This left-hand corner of a cargo drone's frame joins a rail, a cross member, an arm hinge and a landing leg. Origin where the box axes cross; x inboard, y toward the frame's middle, z up.
- Boxes 60 high, 40 wide, 2 wall: the rail runs along +y from y = 42, the member along +x from x = 34.
- Hinge seat: upright, centre (-43, -20.4), facing 35° from -x toward -y. Four M6 at ±19 across, ±23 up; 6 mm dowel 21 toward -y; pilot 30 x 3. The pattern is turned 20°, its top toward +y.
- Leg under z = -34: three M6 through bolts at (12.2, -14), (-19.8, 18), (13.2, 19).
- M6 antenna at (4, -43).
- Leads pass from the nose side to a 24 mm bore in the seat, and into the rail.
- Thrust: 550 N up, 802 mm from the seat.
- Turned over, it serves the rear corner. 200 a year.

The seat takes 550 × 0.802 = 441 N m, and its threads must last, so I mill the block from 7075 plate. At 200 a year no casting tool is needed.

A tongue 44 mm long enters each box. At 35.4 x 55.4 it leaves 0.3 mm all round for epoxy, which takes up the boxes' tolerance. M6 screws back up the bond, and a 1.5 mm chamfer starts the tongue.

A slot 40 mm high lets the leads cross from the nose to the seat and the rail. It leaves 14 mm plates above and below, joined by a solid web behind the seat. Two leg bolts cross the slot, so separate sleeves must stand there to take their clamping.

Pockets 8 mm deep lighten both faces and leave 6 mm over the slot. The bolts' counterbores are also 8 mm deep and on both faces, so the same block works turned over.

The model, in FreeCAD:

```python
"""Corner block left."""

import math
import FreeCAD as App
import Part
from FreeCAD import Vector

FRAME_Z = 555  # middle of the rails and axis of the open arms
ARM_ROOT = (231, 383)  # the arm's axis abreast of its hinge pin
ARM_ANGLE = 35  # from the cross axis
ROLL = 20  # lean of the hinge pins: the front arms drop as they fold, the rear ones rise
CLEAR = {3: 3.4, 4: 4.5, 5: 5.5, 6: 6.6, 8: 9}
PITCH = {3: 0.5, 4: 0.7, 5: 0.8, 6: 1, 8: 1.25}
TAP_DRILL = {3: 2.5, 4: 3.3, 5: 4.2, 6: 5, 8: 6.8}
LEAD_IN = 0.5
BOX_W = 40
BOX_H = 60
BOX_WALL = 2
RAIL_X, MEMBER_Y = 170, 350
RAIL_L, MEMBER_L = 616, 272
BLOCK_H, BLOCK_SLOT, BLOCK_WEB, BLOCK_FACE = 68, 40, 6, 36  # the slot is the cable way
TONGUE_L, RAIL_TONGUE, MEMBER_TONGUE = 44, (12, 34), (11, 24, 37)  # screws, from the shoulder
TONGUE_PLAY, TONGUE_LEAD = 0.3, 1.5  # bond line: epoxy takes up the box section's tolerance, and cures in the frame's jig before the screws are torqued
BLOCK_SINK = 8  # depth of the pockets and of the leg bolts' counterbores
WHIP_AT = (-4, -43)
FORK_BACK = -22
FORK_SCREWS = [(y, z) for y in (-19, 19) for z in (-23, 23)]
CABLE_BORE = 24
SPIGOT_D = 30
SPIGOT_L = 3
DOWEL_Y = -21
DOWEL_SLIP = 6.02
SKID_D = 30
SKID_X = 275
SPLAY = 10
LEG_Y = 360
LEG_BOLTS = [(-28, -4), (4, 28), (-29, 29)]  # from the top of the leg


def sin(a):
    return math.sin(math.radians(a))


def cos(a):
    return math.cos(math.radians(a))


def tan(a):
    return math.tan(math.radians(a))


def prism(points, height):
    """An upright prism on a polygon through (x, y)."""
    corners = [Vector(x, y, 0) for x, y in points]
    return Part.Face(Part.makePolygon(corners + corners[:1])).extrude(Vector(0, 0, height))


def holes(shape, places, d, depth, way):
    """Holes from each place along way."""
    for place in places:
        shape = shape.cut(Part.makeCylinder(d / 2, depth, place, way))
    return shape


def tapped(shape, places, m, depth, way):
    """Blind threads, with the tap drill two pitches deeper."""
    shape = holes(shape, places, m, depth, way)
    return holes(shape, places, TAP_DRILL[m], depth + 2 * PITCH[m], way)


def lead_in(shape, place, d, way):
    return shape.cut(Part.makeCone(d / 2 + LEAD_IN, d / 2 - LEAD_IN, 2 * LEAD_IN, place, way))


def level(z, points):
    return [Vector(x, y, z) for x, y in points]


def shifted(points, by):
    return [(x + by[0], y + by[1]) for x, y in points]


X = Vector(1, 0, 0)
Z = Vector(0, 0, 1)

LEG_Z = FRAME_Z - BLOCK_H / 2
LEG_X = SKID_X - (LEG_Z - SKID_D / 2) * tan(SPLAY)
HINGE = App.Placement(Vector(ARM_ROOT[0] - RAIL_X, MEMBER_Y - ARM_ROOT[1], 0),
                      App.Rotation(Z, -ARM_ANGLE) * App.Rotation(X, -ROLL))
BLOCK_FORK = HINGE * App.Placement(Vector(FORK_BACK, 0, 0), App.Rotation())  # the fork's seat on a right-hand corner block
RAIL_SHOULDER, MEMBER_SHOULDER = MEMBER_Y - RAIL_L / 2, MEMBER_L / 2 - RAIL_X
BLOCK_BOLTS = shifted(LEG_BOLTS, (LEG_X - RAIL_X, MEMBER_Y - LEG_Y))
TONGUE = (BOX_W - 2 * (BOX_WALL + TONGUE_PLAY), BOX_H - 2 * (BOX_WALL + TONGUE_PLAY), 2)


def block_plan():
    middle, across = BLOCK_FORK.Base, Vector(sin(ARM_ANGLE), cos(ARM_ANGLE), 0) * BLOCK_FACE
    front, back = middle - across, middle + across
    return [(front.x, front.y), (back.x, back.y), (BOX_W / 2, RAIL_SHOULDER), (-BOX_W / 2, RAIL_SHOULDER),
            (MEMBER_SHOULDER, BOX_W / 2), (MEMBER_SHOULDER, -BOX_W / 2), (-12, front.y)]


def make_tongue():
    """A tongue along y, with its shoulder at the origin."""
    w, h, r = TONGUE
    tongue = Part.makeBox(w, TONGUE_L, h, Vector(-w / 2, 0, -h / 2))
    tongue = tongue.makeFillet(r, [e for e in tongue.Edges if e.BoundBox.YLength > TONGUE_L / 2])
    return tongue.makeChamfer(TONGUE_LEAD, [e for e in tongue.Edges if e.CenterOfMass.y > TONGUE_L - 0.01])


def make_corner_block_right():
    corner = prism(block_plan(), BLOCK_H).translated(Vector(0, 0, -BLOCK_H / 2))
    tongue = make_tongue()
    corner = corner.fuse(tongue.translated(Vector(0, RAIL_SHOULDER, 0)))
    corner = corner.fuse(tongue.rotated(Vector(0, 0, 0), Z, 90).translated(Vector(MEMBER_SHOULDER, 0, 0)))
    corner = corner.removeSplitter()
    corner = corner.cut(Part.makeBox(100 + BLOCK_WEB, 200, BLOCK_SLOT, Vector(-100, -100, -BLOCK_SLOT / 2)))

    tongues = [(0, RAIL_SHOULDER + s) for s in RAIL_TONGUE] + [(MEMBER_SHOULDER - s, 0) for s in MEMBER_TONGUE]
    corner = holes(corner, level(-BLOCK_H / 2, tongues + [WHIP_AT]), 6, BLOCK_H, Z)

    # lightening pocket
    pocket = prism([(-28, -6), (-3, -6), (-3, -34), (14, -34), (27, -12), (27, 10), (-28, 10)], BLOCK_SINK)
    pocket = pocket.makeFillet(4.5, [e for e in pocket.Edges if e.BoundBox.ZLength > BLOCK_SINK / 2])
    for z in (-BLOCK_H / 2, BLOCK_H / 2 - BLOCK_SINK):
        corner = corner.cut(pocket.translated(Vector(0, 0, z)))
        corner = holes(corner, level(z, BLOCK_BOLTS), 11, BLOCK_SINK, Z)
    corner = holes(corner, level(-BLOCK_H / 2, BLOCK_BOLTS), CLEAR[6], BLOCK_H, Z)

    seat = BLOCK_FORK.Base
    inward = BLOCK_FORK.Rotation.multVec(Vector(-1, 0, 0))
    corner = holes(corner, [seat], CABLE_BORE, 60, inward)
    corner = holes(corner, [seat], SPIGOT_D, SPIGOT_L + 1, inward)
    corner = lead_in(corner, seat, SPIGOT_D, inward)
    corner = holes(corner, [BLOCK_FORK.multVec(Vector(0, DOWEL_Y, 0))], DOWEL_SLIP, 42, inward)
    corner = tapped(corner, [BLOCK_FORK.multVec(Vector(0, y, z)) for y, z in FORK_SCREWS], 6, 14, inward)
    return corner.removeSplitter()


piece = make_corner_block_right()

result = piece.mirror(Vector(0, 0, 0), X)
Part.show(result)
```
